A gearbox shaft turns an upright tool bar that stands beside it. This piece joins the two. Heights are measured down from the shaft's shoulder, positions from the shaft's axis.

- Shaft: Ø14, 25 mm long below a Ø18 shoulder. A 5 mm wide key, 20 mm long with round ends, stands 2 mm proud on the -x side.
- Bar: 15 mm square, from x = -35 to -20 and y = 5 to 20, its top level with the shoulder. It has M4 threads along y at x = -27.5, 5 and 20 mm down.
- End stop: a hardened dowel Ø5 × 16 must stand 6 mm above the shoulder's level, 19 mm from the axis, 20° from -x towards -y.
- A fixed plate, grooved for the dowel, lies 2 mm above the shoulder.
- Torque: 34.4 N·m peak, in both directions, without play.
- Quantity: 60 a year.

Reversing torque without play calls for a clamp as well as a key. I mill the crank from a C45 block 25 mm high, the full length of the shaft seat, then bore, slit and broach it.

If the clamp slipped, the key alone would bear 34,400 / 7 / (2 × 15) = 164 MPa, which C45 takes. The 2 mm slit runs from the bore to the nose, away from the bar, and two M4 screws close it.

The bar lies in a milled corner. One wall sets its x and the other its y, and two M4 screws pull it against the second. Their heads are sunk 4.5 mm.

The dowel's hole is 0.02 mm small for a press fit and 12 mm deep. The pin sinks 10 of its 16 mm, so it is pressed in until 6 mm stand out, not down to the hole's floor.

The part in build123d (millimetres):

```python
"""Drive crank. Origin: on the shaft's axis, in the crank's underside, 25 mm below the shaft's shoulder; z points up."""

from math import cos, radians, sin
from typing import NamedTuple
from build123d import *

PY = (0, 1, 0)
NZ = (0, 0, -1)
ON_BASE = (Align.CENTER, Align.CENTER, Align.MIN)
PITCH = {2: 0.4, 3: 0.5, 4: 0.7, 5: 0.8, 6: 1}  # ISO coarse threads
CLEAR = {2: 2.4, 3: 3.4, 4: 4.5, 5: 5.5, 6: 6.6, 8: 9}  # ISO 273 medium
HEAD_ROOM = {3: 6, 4: 7.5, 5: 9, 6: 10.5}  # counterbores for ISO 4762
LEAD = 0.5  # lead-in chamfer of bores and spigots
TIGHT = 0.02  # by which the seat of a dowel is small


class Holes(NamedTuple):
    """A set of equal holes."""
    into: tuple  # the way in
    at: list  # their mouths
    d: float  # diameter; of a thread, the major one
    depth: float
    thread: float = 0  # tapped length
    steps: tuple = ()  # (diameter, depth) of wider steps, widest first
    through: bool = False
    fit: bool = False  # reamed or bored to H7
    flat: bool = False  # flat bottom
    lead: float = 0  # chamfer or countersink at the mouth
    fine: float = 0  # pitch of a fine thread

    @property
    def pitch(self):
        return self.fine or PITCH[self.d]

    @property
    def core(self):
        return round(self.d - self.pitch, 2) if self.thread else self.d


def tapped_through(into, at, m, depth, steps=()):
    return Holes(into, at, m, depth, thread=depth, steps=steps, through=True)


def clearance(into, at, m, depth, sunk=0):
    return Holes(into, at, CLEAR[m], depth, steps=((HEAD_ROOM[m], sunk),) if sunk else (), through=True)


def polar(r, angle):
    return r * cos(radians(angle)), r * sin(radians(angle))


KEY_W = 5
KEYWAY_RISE = 2.3
CRANK_H = 25
BAR = 15
BAR_LEFT, BAR_FRONT = -35, 5
BAR_RIGHT = BAR_LEFT + BAR
BAR_X = BAR_LEFT + BAR / 2
CRANK_ROWS, CRANK_CHAMFER = (5, 20), 1


class Crank(NamedTuple):
    bore: float
    width: float
    nose: float  # the slit end
    pinch: float  # x of the pinch screws
    slit: float
    slit_end: float

    @property
    def holes(self):
        front = -self.width / 2
        return {
            "bore": Holes(NZ, [(0, 0, CRANK_H)], self.bore, CRANK_H, through=True, fit=True, lead=LEAD),
            "bar": clearance(PY, [(BAR_X, front, z) for z in CRANK_ROWS], 4, BAR_FRONT - front, sunk=4.5),
            "pinch": tapped_through(PY, [(self.pinch, front, z) for z in CRANK_ROWS], 4, self.width,
                                    steps=((HEAD_ROOM[4], 4.5), (CLEAR[4], -front))),
        }


DRIVE_CRANK = Crank(bore=14, width=25, nose=16, pinch=11, slit=2, slit_end=0)
STOP_R = 19
STOP_ANGLE = 200
STOP_PIN_D = 5
STOP_PIN_SUNK = 10
STOP_PIN_HOLE = Holes(NZ, [(*polar(STOP_R, STOP_ANGLE), CRANK_H)], STOP_PIN_D - TIGHT, STOP_PIN_SUNK + 2, fit=True)


def slab(xs, ys, zs, mode=Mode.ADD):
    with Locations([(sum(xs) / 2, sum(ys) / 2, sum(zs) / 2)]):
        Box(*(abs(b - a) for a, b in (xs, ys, zs)), mode=mode)


def drill(*sets):
    for holes in sets:
        with Locations(*[Plane(at, z_dir=holes.into) for at in holes.at]):
            for d, depth in (*holes.steps, (holes.d, holes.thread), (holes.core, holes.depth)):
                if depth:
                    Cylinder(d / 2, depth, align=ON_BASE, mode=Mode.SUBTRACT)
            if holes.lead:
                Cone(holes.d / 2 + holes.lead, holes.d / 2, holes.lead, align=ON_BASE, mode=Mode.SUBTRACT)


def crank_body(crank):
    half = crank.width / 2
    with BuildSketch() as outline:
        Polygon((BAR_LEFT, -half), (crank.nose, -half), (crank.nose, half), (BAR_RIGHT, half), (BAR_RIGHT, BAR_FRONT), (BAR_LEFT, BAR_FRONT), align=None)
        chamfer(outline.vertices().group_by(Axis.X)[-1], CRANK_CHAMFER)
        with Locations((crank.slit_end, 0)):
            Rectangle(crank.nose - crank.slit_end, crank.slit, align=(Align.MIN, Align.CENTER), mode=Mode.SUBTRACT)
    return outline.sketch


with BuildPart() as part:
    extrude(crank_body(DRIVE_CRANK), CRANK_H)
    slab((-DRIVE_CRANK.bore / 2 - KEYWAY_RISE, 0), (-KEY_W / 2, KEY_W / 2), (0, CRANK_H), Mode.SUBTRACT)
    drill(*DRIVE_CRANK.holes.values(), STOP_PIN_HOLE)

result = part.part
```
